Please design the cover that keeps spray off the underside of a drone's electronics bay. Datum: centre of the floor plate's underside, x right, y to the tail, z up.

The plate is 3 thick, reaching 111.5 to the sides, 121 to nose and tail, 129.5 along the arms (42 degrees from x). A canopy surrounds the cover: inner faces 118.5, 128 (132 beyond x = ±47) and 136.5 at z = -7, leaning 3 degrees in. A foam seal fills the gap.

Fix it by M3 screws at (±106, ±36). Let through:
- arms, 30 diameter, axis z = 22
- brackets 16 wide above those screws; battery sockets 28 wide at x = ±24, tail
- leg sockets, 27 across, at (±94.3, -15 and 55)
- grommets, 16, at (±92, 24)
- antenna feet 12 wide, x 86 to 110 at y = -50, and mirrored at y = 6
- M4 heads, 16 either side of each arm at radii 83 and 124; M3 heads at (±30, ±52), (±5.5 and ±42.5, 113).

300 a year.

A shallow tray in a few hundred a year suits thermoforming: 1.6 mm ABS over a male tool, trimmed and pierced on a router, then painted.

The walls open upward by 3 degrees to leave the tool. They start at 115.3, 124.8 and 133.3, which leaves about 2 mm round the plate. The rim is 18 mm above the plate's underside, where the canopy still clears it by almost 1 mm. The floor's edge is rounded to 4 mm so the sheet doesn't thin there.

Only the four M3 screws hold it, through 3.4 mm holes. All other screw heads pass through 7 and 9 mm holes, so the floor lies flat on the plate. Legs get 30 mm holes, grommets 18 mm, and each antenna foot a 26 x 14 slot.

Notches run up through the rim for arms (32 wide), brackets (18) and battery sockets (29). Open at the top, they let the tray go on from below with the sockets already in place.

CAD program (FreeCAD, mm):

```python
"""Lower shell. The brief's datum lies at z = BELLY_Z, 277.96 above the program's origin."""

import FreeCAD as App
import Part
from FreeCAD import Vector
from math import cos, radians, sin, tan

ARM_Z, ARM_ANGLE = 300, 42
HEADINGS = (-ARM_ANGLE, ARM_ANGLE - 180, 180 - ARM_ANGLE, ARM_ANGLE)
THICK_SHEET = 3.04
CLEAR = {3: 3.4, 4: 4.5, 5: 5.5}
SEAT_RADII = (83, 124)
SEAT_H = 38
SEAT_SCREW = 16
BOTTOM_T = THICK_SHEET
DECK_Z = ARM_Z - SEAT_H / 2  # top of the bottom plate
BELLY_Z = DECK_Z - BOTTOM_T
LEAD_HOLE = (92, 24)
BRACKET_Y = 36
BRACKET_W = 16
BRACKET_SCREW_X = 106
BOARD_SCREW = (30, 52)
MAIN_AT = (24, 119)
MAIN_SIZE = (28, 22, 13)
MAIN_EARS = 18.5
MAIN_EARS_Y = -6
DRAFT = 3
ARM_NOTCH_W, ARM_NOTCH_UP = 32, 15.5  # the notch's width, and how far its floor lies under the arm's axis
PLUG_NOTCH_W = MAIN_SIZE[0] + 1
SHELL_PLAN, SHELL_WALL, SHELL_RIM_Z, SHELL_R, SHELL_CORNER = (115.3, 124.8, 133.3), 1.6, 296, 4, 12
SHELL_LEG_HOLE, SHELL_HEAD_HOLES, SHELL_LEAD_HOLE = 30, {3: 7, 4: 9}, 18
FOOT_Y = (-50, 6)
FOOT_W = 12
FOOT_PAD = (86, 110)
SKID_X = 196
SKID_Z = 13
GEAR_Y = 20
LEG_LEAN = 21
LEG_SPLAY = 9
LEG_FOOT = 80
LEG_AXIS = (BELLY_Z - SKID_Z) / cos(radians(LEG_LEAN)) / cos(radians(LEG_SPLAY))
X, Y, Z = Vector(1, 0, 0), Vector(0, 1, 0), Vector(0, 0, 1)
BOTH = (1, -1)


def four(x, y):
    return [(x, -y), (-x, -y), (-x, y), (x, y)]


def placed(at, axis=Z, angle=0):
    return App.Placement(Vector(*at), App.Rotation(axis, angle))


def point(place, *at):
    return place.multVec(Vector(*at))


def slab(size, radius, at):
    """A plate with rounded corners, centred on at and standing on it."""
    box = Part.makeBox(*size, at - Vector(size[0] / 2, size[1] / 2, 0))
    return box.makeFillet(radius, [e for e in box.Edges if e.BoundBox.ZLength > size[2] / 2])


def notch(size, place):
    box = Part.makeBox(*size, Vector(-size[0] / 2, -size[1] / 2, 0))
    return box.transformed(place.toMatrix())


def octagon(plan, radius, grow, z):
    """The body's plan: sides, nose and tail, and corners square to the arms."""
    side, nose, corner = (size + grow - radius for size in plan)  # out to the centres of the corner arcs
    c, s = cos(radians(ARM_ANGLE)), sin(radians(ARM_ANGLE))
    half = [((corner - nose * s) / c, -nose), (side, (side * c - corner) / s), (side, (corner - side * c) / s), ((corner - nose * s) / c, nose)]
    normals = (-90, -ARM_ANGLE, 0, ARM_ANGLE, 90)
    arcs = []
    for sign, turn in ((1, 0), (-1, 180)):
        for (x, y), start, end in zip(half, normals, normals[1:]):
            arcs.append(Part.makeCircle(radius, Vector(sign * x, sign * y, z), Z, start + turn, end + turn))
    edges = []
    for arc, following in zip(arcs, arcs[1:] + arcs[:1]):
        edges += [arc, Part.makeLine(arc.valueAt(arc.LastParameter), following.valueAt(following.FirstParameter))]
    return Part.Wire(edges)


ARMS = [placed((0, 0, ARM_Z), Z, heading) for heading in HEADINGS]
SEATS = [arm * placed((radius, 0, 0)) for arm in ARMS for radius in SEAT_RADII]
SIDES = [placed((0, GEAR_Y, 0), Z, turn) * placed((SKID_X, 0, SKID_Z), Y, -LEG_LEAN) for turn in (0, 180)]
FEET = [side * placed((0, 0, 0), Z, turn) * placed((0, LEG_FOOT, 0)) for side in SIDES for turn in (0, 180)]
LEGS = [foot * placed((0, 0, 0), X, LEG_SPLAY) for foot in FEET]
LEG_TOPS = [point(leg, 0, 0, LEG_AXIS) for leg in LEGS]
FOOT_PLACES = [placed((0, y, BELLY_Z), Z, turn) for y, turn in zip(FOOT_Y, (0, 180))]
SEAT_SCREWS = [tuple(point(seat, 0, s * SEAT_SCREW, 0))[:2] for seat in SEATS for s in BOTH]
BRACKET_SCREWS = four(BRACKET_SCREW_X, BRACKET_Y)
MAIN_SCREWS = [(s * MAIN_AT[0] + t * MAIN_EARS, MAIN_AT[1] + MAIN_EARS_Y) for s in BOTH for t in BOTH]
LEAD_HOLES = [(s * LEAD_HOLE[0], LEAD_HOLE[1]) for s in BOTH]
DECK_SCREWS = [*four(*BOARD_SCREW), *MAIN_SCREWS]


def shell_form(inset, top):
    floor = BELLY_Z - SHELL_WALL + inset
    flare = (top - floor) * tan(radians(DRAFT))
    radius = SHELL_CORNER - inset
    form = Part.makeLoft([octagon(SHELL_PLAN, radius, -inset, floor), octagon(SHELL_PLAN, radius + flare, flare - inset, top)], True, True)
    return form.makeFillet(SHELL_R - inset, [e for e in form.Edges if e.CenterOfMass.z < floor + 0.01])


SHELL_HOLES = [(DECK_SCREWS, SHELL_HEAD_HOLES[3]), (SEAT_SCREWS, SHELL_HEAD_HOLES[4]), (BRACKET_SCREWS, CLEAR[3]), (LEAD_HOLES, SHELL_LEAD_HOLE), ([tuple(top)[:2] for top in LEG_TOPS], SHELL_LEG_HOLE)]
SHELL_NOTCH_Z, SHELL_BRACKET_NOTCH = DECK_Z - 0.5, BRACKET_W + 2
SHELL_FOOT_HOLES, SHELL_FOOT_HOLE, SHELL_FOOT_R = [point(foot, sum(FOOT_PAD) / 2, 0, 0) for foot in FOOT_PLACES], (FOOT_PAD[1] - FOOT_PAD[0] + 2, FOOT_W + 2), 2.5


def make_lower_shell():  # a tray inside the canopy's skirt
    shell = shell_form(0, SHELL_RIM_Z).cut(shell_form(SHELL_WALL, SHELL_RIM_Z + 10))
    cuts = [notch((12, ARM_NOTCH_W, 40), arm * placed((SHELL_PLAN[2], 0, -ARM_NOTCH_UP))) for arm in ARMS]
    cuts += [notch((12, SHELL_BRACKET_NOTCH, 40), placed((x, y, SHELL_NOTCH_Z))) for x, y in four(SHELL_PLAN[0], BRACKET_Y)]
    cuts += [notch((PLUG_NOTCH_W, 12, 40), placed((s * MAIN_AT[0], SHELL_PLAN[1], SHELL_NOTCH_Z))) for s in BOTH]
    for at in SHELL_FOOT_HOLES:
        cuts.append(slab((*SHELL_FOOT_HOLE, 6), SHELL_FOOT_R, at - Z * 3))
    for places, d in SHELL_HOLES:
        cuts += [Part.makeCylinder(d / 2, 6, Vector(x, y, BELLY_Z - 3)) for x, y in places]
    return shell.cut(cuts).removeSplitter()


result = make_lower_shell()
Part.show(result)
```
